Each of the two castor wheels of a golf trolley needs a tread that rolls quietly on paths, spares the grass and stays on when the castor scrubs round. The wheel is glass-filled polypropylene. Its rim is 44 mm wide and tapers from 143 mm across at the inner edge to 142 mm at the outer; the flat edges of the rim are 2.4 and 2.1 mm wide. The finished wheel must be 150 mm across. It carries about 65 N standing and sees water, mud and sun. 16,000 a year.

Scrubbing tries to roll the tread off sideways, so I mould it straight onto the wheel. A TPE grade made for polypropylene bonds to the rim, and no gluing or stretching-on is needed.

The bond has mechanical help. The tread is 46 mm wide and turns down over both edges of the rim with a lip 1 mm thick and 1 mm deep. Under the flat of the crown it is 3.6 to 3.9 mm thick, following the rim's taper; toward the shoulders it thins to 2 mm over the rim's inner edge and 2.5 mm over the outer.

The crown is flat in the middle and falls by 1.6 mm to rounded shoulders, so the edges do not dig in as the castor turns. Three grooves run round it, 1 mm deep, 2.4 mm wide at the mouth and 1.2 mm at the floor. With such shallow, slanted walls the soft material strips out of the tool without slides.

The model, in CadQuery:

```python
"""Front tyre."""

import cadquery as cq
from cadquery.selectors import NearestToPointSelector

FRONT_R = 75
FRONT_W = 46
FRONT_RIM_R = 71.5

half, r, rim = FRONT_W / 2, FRONT_R, FRONT_RIM_R
grooves = [corner for z in (-8, 0, 8) for corner in ((r, z - 1.2), (r - 1, z - 0.6), (r - 1, z + 0.6), (r, z + 1.2))]
points = [
    (rim - 1, -half),
    (r - 1.6, -half),
    (r, -13),
    *grooves,
    (r, 13),
    (r - 1.6, half),
    (rim - 1.5, half),
    (rim - 1.5, half - 1),
    (rim - 0.5, half - 1),
    (rim, -half + 1),
    (rim - 1, -half + 1),
]

profile = (
    cq.Sketch()
    .polygon([*points, points[0]])
    .vertices(NearestToPointSelector((r, -13, 0)) + NearestToPointSelector((r, 13, 0)))
    .fillet(20)
    .reset()
    .vertices(NearestToPointSelector((r - 1.6, -half, 0)) + NearestToPointSelector((r - 1.6, half, 0)))
    .fillet(1.5)
    .reset()
)

tyre = cq.Workplane("XZ").placeSketch(profile).revolve(360, (0, 0, 0), (0, 1, 0))

result = tyre
```
